Two of these short shafts sit side by side in each robot's wrist. Each has a mitre gear at one end and a spur gear at the other, so 2,000 are needed a year. From the mitre gear's cone apex, along the axis:
- mitre gear: 18 spiral teeth, module 2 and 7 mm wide; bore 12, from 14.5 mm to its shim, which ends at 28 and is 0.5 thick, or 0.3 to 0.7 as the mesh needs; key 4 × 4 × 10 with square ends
- ball bearings 12 × 28 × 8, from 28 to 36 and from 57 to 65, in a sleeve that is 24 mm wide between them
- spur gear: bore 12, from 65 to 83; key 4 × 4 × 14 with square ends.

Both gears must come off for service and be held without play along the shaft. Nothing may stand more than 7 mm beyond them. Torque peaks at 13 N m and reverses; the faster shaft turns at 4,600 rpm, in grease.

The gears and bearings fix 12 mm as the diameter, so the steel has to do the rest. The weak section is under a keyway, where an M5 end thread also hollows the shaft. Counted as a 9.5 mm round with a 5 mm hole, it sees about 85 MPa of shear at 13 N m. The mitre gear overhangs its bearing, so its teeth also bend that section: with the usual 35° spiral by up to 15 N m, or 190 MPa. Together that counts as about 240 MPa. Quenched and tempered, 42CrMo4 yields above 750 MPa, but a keyway about halves the 450 MPa or so that it bears without end. So it takes the short peaks of a start or stop, though not long running at 13 N m, and it takes the motor's steady 5.7 N m, at 105 MPa, with room. Soft-annealed steel will not do.

A 15 mm collar, 21 mm long, keeps the bearings' inner rings apart and turns free in the sleeve. Journals are ground to 12.01 mm for a light press. The spur gear's seat is 11.99, so that gear slides on.

Both keyways run out at the shaft's ends, so the square keys bear over their full length. Each gear has an M5 screw and washer; the mitre gear is also pressed on. The shaft is 67.5 mm long and stops 0.5 mm inside the spur gear, so the washer presses the gear and not the shaft. It stops 0.5 mm inside the mitre gear too, key and all, and still 0.3 mm inside with the thinnest shim. On a shaft flush with that gear, a shim under 0.5 mm lets the washer stop on the shaft, and only the 0.01 mm press holds the gear, which a bore 0.01 mm over size undoes.

The part in FreeCAD (millimetres):

```python
"""Cross shaft. z = 0 is its end in the mitre gear, 15 mm from the cone's apex, and z runs toward the spur gear."""

import FreeCAD as App
import Part
from FreeCAD import Vector

REAR = Vector(1, 0, 0)
UP = Vector(0, 0, 1)
DOWN = Vector(0, 0, -1)
LEAD_IN = 0.5
PRESS = 0.02
LIGHT_PRESS = 0.01
PITCH = {5: 0.8}  # ISO 261 coarse
CROSS_KEY = dict(width=4, length=10, sunk=2.5)  # DIN 6885, form B: square ends
CHEEK_KEY = dict(width=4, length=14, sunk=2.5)
CROSS_BEARING = dict(bore=12, width=8)  # ISO 15, 6001
CHEEK_WHEEL = dict(width=12)
TURN_MITRE = dict(back=28)  # back: from the cone's apex to the shoulder
SLEEVE_END = -65
CHEEK_GEARS = -71
TURN_STUB_AT = 14.5  # the mitre gear's front, from the cone's apex
MITRE_SHORT = 0.5  # the shaft ends short of it, so that the washer clamps the gear on any shim


def turn(profile):
    """Revolves a profile of (radius, z) about the z axis."""
    points = [Vector(r, 0, z) for r, z in profile]
    face = Part.Face(Part.makePolygon(points + [points[0]]))
    return face.revolve(Vector(0, 0, 0), UP, 360)


def tapped(point, way, size, thread):
    """A tapped hole that runs from a point along an axis: the thread, and the core drilled 3 pitches deeper."""
    pitch = PITCH[size]
    return [Part.makeCylinder((size - pitch) / 2, thread + 3 * pitch, point, way),
            Part.makeCylinder(size / 2, thread, point, way)]


def keyway(shaft, key, end, way):
    """A slot on the +x side, open at the shaft's end. For a key with square ends, the slot runs on by its radius."""
    floor = shaft / 2 - key["sunk"]
    r = key["width"] / 2

    def at(y, z):
        return Vector(floor, way * y, end + way * z)

    sides = Part.makePolygon([at(-r, key["length"]), at(-r, -r), at(r, -r), at(r, key["length"])])
    arc = Part.Arc(at(r, key["length"]), at(0, key["length"] + r), at(-r, key["length"])).toShape()
    return Part.Face(Part.Wire(sides.Edges + [arc])).extrude(REAR * (key["sunk"] + PRESS))


START = TURN_STUB_AT + MITRE_SHORT
CROSS_JOURNAL = CROSS_BEARING["bore"] + LIGHT_PRESS
COLLAR = 15
WHEEL_SEAT = CROSS_BEARING["bore"] - LIGHT_PRESS

# where the steps end
front = TURN_MITRE["back"] + CROSS_BEARING["width"] - START
back = -SLEEVE_END - CROSS_BEARING["width"] - START
journal_end = -SLEEVE_END - START
length = CHEEK_WHEEL["width"] - CHEEK_GEARS - 0.5 - START

# with lead-in chamfers on the outer corners
blank = turn([
    (0, 0),
    (CROSS_JOURNAL / 2 - LEAD_IN, 0),
    (CROSS_JOURNAL / 2, LEAD_IN),
    (CROSS_JOURNAL / 2, front),
    (COLLAR / 2 - LEAD_IN, front),
    (COLLAR / 2, front + LEAD_IN),
    (COLLAR / 2, back - LEAD_IN),
    (COLLAR / 2 - LEAD_IN, back),
    (CROSS_JOURNAL / 2, back),
    (CROSS_JOURNAL / 2, journal_end),
    (WHEEL_SEAT / 2, journal_end),
    (WHEEL_SEAT / 2, length - LEAD_IN),
    (WHEEL_SEAT / 2 - LEAD_IN, length),
    (0, length),
])

MITRE_END = tapped(Vector(0, 0, 0), UP, 5, 11)
CROSS_SHAFT_CUTS = [keyway(CROSS_BEARING["bore"], CROSS_KEY, 0, 1),
                    keyway(CROSS_BEARING["bore"], CHEEK_KEY, length, -1)]
CROSS_SHAFT_END = tapped(Vector(0, 0, length), DOWN, 5, 11)
features = [*CROSS_SHAFT_CUTS, *CROSS_SHAFT_END, *MITRE_END]

piece = blank
for feature in features:
    piece = piece.cut(feature)

result = piece.removeSplitter()
Part.show(result)
```
